- Keeps drizzle out of a drone's instrument box, between its hood and the folded metal pan below.
- Datum: box centre; z = 0 at the roof of the hood's rebate, z downward.
- Hood edge: a 144 × 272 mm rectangle. The rebate starts 1.2 mm in from that edge, is 0.7 mm deep and is open toward the inside.
- Pan: the crest of its 1.5 mm wall runs at x = ±69.7 and y = ±133.7 and stops at z = 1.1. Solid posts set this height, so the screws cannot press it further.
- The pan comes off for service; the gasket should stay with the hood.
- Number needed: 40 a year.

The closed gap is 1.1 mm and the folded pan will vary by some tenths, so the seal must be soft and clearly thicker than the gap. I take 2 mm foam. The crest squeezes it by about 0.9 mm, or 43 %, and it still touches if the wall is a few tenths low.

The ring is cut in one piece by laser, so it has no joints at the corners. It is 4 mm wide, which gives the adhesive enough area to hold it in the hood. Its outside measures 141.2 × 269.2 mm and sits 0.2 mm clear of the rebate's edge.

The weak point is where the pan meets it: the crest lands on the outer 0.9 mm of the band. The ring must be stuck down accurately, and the box needs a spray test.

The model, in CadQuery:

```python
"""Box gasket."""

import cadquery as cq

GASKET_T = 2
BOX_SEAM = 299
HOOD_POINTS = [(72, 136, BOX_SEAM), (86, 50, 312), (51, 110, 360), (62, 38, 373)]
BOX_GASKET = (1.4, 5.4)


def hood_band(outer, inner, height):
    """A band between two distances from the hood's lower edge."""
    x, y, _ = HOOD_POINTS[0]
    band = (
        cq.Workplane("XY")
        .rect(2 * (x - outer), 2 * (y - outer))
        .extrude(height)
        .edges("|Z")
        .fillet(0.5)
    )
    opening = (
        cq.Workplane("XY")
        .rect(2 * (x - inner), 2 * (y - inner))
        .extrude(height)
        .edges("|Z")
        .fillet(2)
    )
    return band.cut(opening)


result = hood_band(*BOX_GASKET, GASKET_T)
```
